Four posts hold a drone's top deck above its lower plate, with the electronics between them.

- Lower plate to deck underside: 25 mm. Four equal posts set this height, so the ends must be square.
- From below, an M3 screw reaches 5.0 mm into two of the posts and 5.5 mm into the other two. From above, an M3 screw reaches 5.5 mm into each.
- One post should fit all four places, either way up.
- Soft holders slide down over the posts and take their bores from them, so the outside must be round and plain, with an easy start.
- Room: 7 mm across at most, because the deck's edge is close.
- Load: up to 28 N of compression from the battery in a pull-up, besides the pull of the screws.
- Outdoor use, with damp and grit.
- 12,000 a year.

Because the post must fit either way up, both ends are alike: M3 threads 7 mm deep, which take the longest 5.5 mm reach with 1.5 mm spare. The two drilled holes leave about 7 mm of solid metal between them.

The outside is 5 mm. That leaves a 1 mm wall round the thread and stays well inside the 7 mm room. The hollow section is π/4 × (5² - 3²) = 12.6 mm², so 28 N is only 2.2 MPa. The thread's wall sets the diameter, not the load.

Turning from 7075 bar makes the round, both faces and the threads on one machine, and gives the length that four equal posts need. Black anodising protects the metal outdoors. A 0.3 mm chamfer at each end starts the soft holders, and nothing else breaks the cylinder.

CAD program (OpenSCAD, mm):

```openscad
// Standoff.

$fn = 96;

POST_L = 25;
M3 = 3;
M3_PITCH = 0.5;
POST_D = 5;
POST_TAP = 7;
LEAD_IN = 0.3;
eps = 0.01;

// The room of a blind tapped hole that goes in along z: the thread at its major diameter, then the drill's end.
module tapped_hole(size, pitch, thread, drilled, point = 140) {
    core = (size - pitch) / 2;
    tip = drilled + core / tan(point / 2);
    rotate_extrude()
        polygon([
            [0, -eps], [size / 2, -eps], [size / 2, thread],
            [core, thread], [core, drilled], [0, tip]
        ]);
}

module post(diameter, length, size, pitch, thread) {
    r = diameter / 2;
    difference() {
        rotate_extrude()
            polygon([
                [0, 0], [r - LEAD_IN, 0], [r, LEAD_IN],
                [r, length - LEAD_IN], [r - LEAD_IN, length], [0, length]
            ]);
        tapped_hole(size, pitch, thread, thread + 3 * pitch);
        translate([0, 0, length])
            mirror([0, 0, 1])
                tapped_hole(size, pitch, thread, thread + 3 * pitch);
    }
}

post(diameter = POST_D, length = POST_L, size = M3, pitch = M3_PITCH, thread = POST_TAP);
```
